We need the member that ties the two top rails of a welded machine bed and carries the supports of two conveyor beams. 160 a year.

The rails are 75 x 40 x 5 channels, backs 680 mm apart, open toward each other. Datum: the front rail's back and the member's centre line. The seat face must lie 30 mm below the rails' tops.

- Front support: 70 wide, 30 long, centred at 59. Two M8 cap screws from below, 21 either side of the centre line.
- Rear support: 70 wide, 100 long, centred at 486. Two M8 cap screws from below, 21 off the centre line: at 521 on the left, 451 on the right, seen from the front rail.

Load: 500 N down at the front support, 1,500 N at the rear. Supports on all four members must line up along a 5 m bed. Dry shop, some glue drips.

The seat has to be flat, 70 mm wide and open from below for the screws. A length of 75 x 40 x 5 channel laid flat, flanges down, gives all three. With the back 30 mm below the rails' tops, its 40 mm depth reaches down to their lower flanges.

It is sawn to 670 mm, so that it reaches inside both rails up to their webs, and welded there. The channels are drawn without their taper and root radii. A square end would ride up on the rails' roots and lie some 10 mm too high. So at each end the lower corners of both flanges are cut away: 13 mm high at the rail's web, 5 mm high at 8 mm from it, and from there sloping out to nothing at 60 mm. This leaves some 2 mm free above the rails' lower flanges, so the member doesn't find its height by itself: it is clamped with its back 30 mm below the tops while its ends are welded to the webs. The worst moment is about 216 N m at the rear support, which puts some 55 MPa in the flange edges; S235 is ample.

The four 9 mm holes are drilled only after the bed is welded, in line with those of the other members, because welding would pull them out of place. This lines up the holes but not the heights of the seats, so each support is also shimmed up to the line of the highest one along the bed before its screws are tightened. The screw heads reach past the flat of the web into the channel's root radii, so each hole gets a 14 mm spot face, 0.5 deep.

The part in build123d (millimetres):

```python
"""Cross member."""

from build123d import *

RIGHT = (1, 0, 0)
REAR = (0, 1, 0)
UP = (0, 0, 1)
DOWN = (0, 0, -1)
CUT = Mode.SUBTRACT
CLEAR = {4: 4.5, 5: 5.5, 6: 6.6, 8: 9, 10: 11, 12: 13.5}  # ISO 273 clearance holes
FENCE_Y = 405
WOOD_WIDTHS = (15, 200)
WOOD_W = 80
BED_W = 680
CHANNEL_W, CHANNEL_D, CHANNEL_T = 75, 40, 5
SPOT_D = 14
SPOT_T = 0.5
END_CUT = [(0, 13), (8, 5), (60, 0)]  # clears a rail's root radius and taper: distance from its web, height above the flanges' edges
REACH = 81
REAR_Y, FRONT_Y = FENCE_Y + REACH, FENCE_Y - WOOD_W - REACH
WIDTH_RANGE = [WOOD_W - WOOD_WIDTHS[1], WOOD_W - WOOD_WIDTHS[0]]
PAD_L = 100
PEDESTAL_HOLES = [(-21, 35), (21, -35)]
ROD_BLOCK_L = 30
ROD_BLOCK_Y = FRONT_Y + WIDTH_RANGE[0] - (PAD_L + ROD_BLOCK_L) / 2


def across(axis, at):
    """Sketch plane square to an axis. Outlines on it are (y, z), (x, z) or (x, y)."""
    return {"x": Plane.YZ.offset(at), "y": Plane.XZ.offset(-at), "z": Plane.XY.offset(at)}[axis]


def sweep_along(sketch, axis, start, end, mode=Mode.ADD):
    extrude(sketch, end - start, dir={"x": RIGHT, "y": REAR, "z": UP}[axis], mode=mode)


def prism(axis, start, end, outline, mode=Mode.ADD):
    with BuildSketch(across(axis, start)) as section:
        Polygon(*outline, align=None)
    sweep_along(section.sketch, axis, start, end, mode)


def seat(point, way):
    """A place whose z points that way; its x stays along the machine where it can."""
    return Plane(point, x_dir=REAR if way[0] else RIGHT, z_dir=way).location


def seats(points, way):
    return [seat(point, way) for point in points]


def bosses(points, way, d, length, mode=Mode.ADD):
    if points:
        with Locations(*seats(points, way)):
            Cylinder(d / 2, length, align=(Align.CENTER, Align.CENTER, Align.MIN), mode=mode)


def drill(points, way, d, depth):
    bosses(points, way, d, depth, CUT)


def channel_outline(width=CHANNEL_W, depth=CHANNEL_D):
    """Rolled channel: its back on the first axis, its flanges along the second. Its taper and root radii are left off"""
    w, d, t = width / 2, depth, CHANNEL_T
    return [(-w, 0), (w, 0), (w, d), (w - t, d), (w - t, t), (t - w, t), (t - w, d), (-w, d)]


y0 = 0
y1 = BED_W
holes = [(x, REAR_Y + y) for x, y in PEDESTAL_HOLES] + [(x, ROD_BLOCK_Y) for x, _ in PEDESTAL_HOLES]

with BuildPart() as part:
    prism("y", y0 + CHANNEL_T, y1 - CHANNEL_T, [(u, -v) for u, v in channel_outline()])
    for end, way in ((y0 + CHANNEL_T, 1), (y1 - CHANNEL_T, -1)):
        prism("x", -CHANNEL_W / 2, CHANNEL_W / 2, [(end, -CHANNEL_D), *[(end + way * u, v - CHANNEL_D) for u, v in END_CUT]], CUT)
    drill([(x, y, 0) for x, y in holes], DOWN, CLEAR[8], CHANNEL_T)
    drill([(x, y, -CHANNEL_T) for x, y in holes], UP, SPOT_D, SPOT_T)

result = part.part
```
